The battery door of a garden robot closes on a foam seal that must be pressed 1 mm, and the owner should manage it with two fingers. Design the turning catch. It sits on a fixed 6.4 mm spigot beside the door. A washer holds it 2.9 mm above the plane of its underside, and an O-ring below gives friction. The shut door's face lies 0.1 mm under that plane and begins 10.4 mm from the spigot's axis; the seal pushes back with about 30 N at this side. Half a turn must free the door completely. A shell wall stands 27 mm from the axis on the far side. Sun, rain, 40,000 a year.

The door needs something over its edge when shut and nothing when open, so the plate is one-sided. It reaches 16 mm from the axis toward the door, overlapping its face by 5.6 mm, and only 7 mm to the other side. After half a turn the short side faces the door.

The plate's ends lie on a 22 mm radius, clear of the shell wall. They swing over the door first, so the underside is a cone that rises from a radius of 13 mm outward, about 1.5 mm at the ends. That catches a door standing 1 mm proud and draws it onto its seal as the catch turns.

It is injection moulded in ASA for the weather. At 2.8 mm round its hole the plate keeps 0.1 mm of play under the washer, and the 6.7 mm hole turns freely on the spigot. A ridge 34 mm long and 5.7 mm high gives two fingers their grip.

From a radius of 6 mm outward the underside, ramp included, lies 0.5 mm lower than at the O-ring. A level one would not hold the seal pressed by the full 1 mm: the door rises 0.1 mm to meet the plate and lifts it through its 0.1 mm of play, which leaves 0.8 mm, and the one-sided load tips the plate on its soft O-ring and costs a little more. The step makes that 0.8 + 0.5 = 1.3 mm before the tip. The door's edge presses 10.4 - 4.5 = 5.9 mm beyond the edge of the 9 mm washer, and I estimate that 30 N there leans the plate about 2° on an O-ring of 1.5 mm cord and 70 Shore. That costs 5.9 x tan 2° = 0.2 mm and leaves 1.1 mm; a step of 0.4 mm would have nothing to spare. Lifted against the washer, the plate's ends still pass 0.2 mm over a door standing 1 mm proud.

CAD program (build123d, mm):

```python
"""Door catch. A turn button; z is its axis, and it holds the door with its +x side. Its ramp draws the door onto the seal."""

import math
from build123d import *

DRAFT = 1.5
UP = (0, 0, 1)
CATCH_R = 22
CATCH_RAMP = (13, 1.7)  # the ramp's inner radius and its rise
CATCH_STEP = (6, 0.5)  # from this radius outward the underside lies so much lower, to keep the seal pressed


def join(*solids):
    add(list(solids))


def cut(*solids):
    add(list(solids), mode=Mode.SUBTRACT)


def slope(degrees):
    return math.tan(math.radians(degrees))


def rect(x0, x1, y0, y1):
    (x0, x1), (y0, y1) = sorted((x0, x1)), sorted((y0, y1))
    return [(x0, y0), (x1, y0), (x1, y1), (x0, y1)]


def centred(size, x=0, y=0):
    return rect(x - size[0] / 2, x + size[0] / 2, y - size[1] / 2, y + size[1] / 2)


def inset(points, by):
    """An open polygon moved to its right-hand side."""
    normals = [Vector(b[1] - a[1], a[0] - b[0]).normalized() for a, b in zip(points, points[1:])]
    pairs = zip([normals[0], *normals], [*normals, normals[-1]])
    return [tuple(Vector(p) + (m + n) * (by / (1 + m.dot(n))))[:2] for p, (m, n) in zip(points, pairs)]


def outline(points, r, by=0.0, least=0.3):
    """An anticlockwise polygon with corners of radius r, drawn in by so much."""
    ring = [Vector(p) for p in inset([points[-1], *points, points[0]], -by)[1:-1]]
    if not r:
        return Wire.make_polygon(ring)
    arcs = []
    for a, b, c in zip([ring[-1], *ring], ring, [*ring[1:], ring[0]]):
        u, v = (a - b).normalized(), (c - b).normalized()
        half, radius = math.radians(u.get_angle(v)) / 2, max(r - by if v.cross(u).Z > 0 else r + by, least)
        arcs.append((b + u * (radius / math.tan(half)), b + (u + v).normalized() * (radius / math.sin(half) - radius), b + v * (radius / math.tan(half))))
    return Wire([e for arc, after in zip(arcs, [*arcs[1:], arcs[0]]) for e in (Edge.make_three_point_arc(*arc), Edge.make_line(arc[2], after[0]))])


def pad(points, r, z0, z1, by=0.0, draft=DRAFT, on=Plane.XY):
    """An outline extruded from z0 to z1 on a plane; it narrows on the way by the draft, or widens if that is negative."""
    high = abs(z1 - z0)
    if draft < 0:
        return pad(points, r, z1, z0, by + high * slope(draft), -draft, on)
    face = Face(outline(points, r, by, 0.3 + high * slope(draft)))
    solid = Solid.extrude_taper(face, (0, 0, high), draft) if draft else Solid.extrude(face, (0, 0, high))
    return (solid if z1 > z0 else solid.mirror(Plane.XY)).moved(on.location * Pos(0, 0, z0))


def peg(at, d, length, way=UP, draft=1.0):
    """A round boss that narrows from its start by the draft, or widens if that is negative."""
    plane = Plane(at, z_dir=way)
    return Solid.make_cone(d / 2, d / 2 - length * slope(draft), length, plane) if draft else Solid.make_cylinder(d / 2, length, plane)


def rod(at, d, length, way=UP):
    return peg(at, d, length, way, 0)


def turned(profile, r=0.0):
    """An anticlockwise profile (radius, z) revolved about z."""
    return Solid.revolve(Face(outline(profile, r)).moved(Plane.XZ.location), 360, Axis.Z)


with BuildPart() as catch:
    with BuildSketch(Plane.XY.offset(-CATCH_STEP[1])):
        Circle(CATCH_R)
        with Locations((7, 0)):
            Rectangle(18, 2 * CATCH_R, mode=Mode.INTERSECT)
        Circle(7)
    extrude(amount=2.8 + CATCH_STEP[1])
    join(pad(centred((4.2, 34), 10), 1.5, 2, 8.5, draft=3))
    # Hole for the spigot, room for the O-ring, and the ramp
    cut(rod((0, 0, -1), 6.7, 4), rod((0, 0, -1), 2 * CATCH_STEP[0], 1),
        turned([(CATCH_RAMP[0], -CATCH_STEP[1]), (CATCH_R + 1, -CATCH_STEP[1]), (CATCH_R + 1, CATCH_RAMP[1] - CATCH_STEP[1])]))

result = catch.part
```
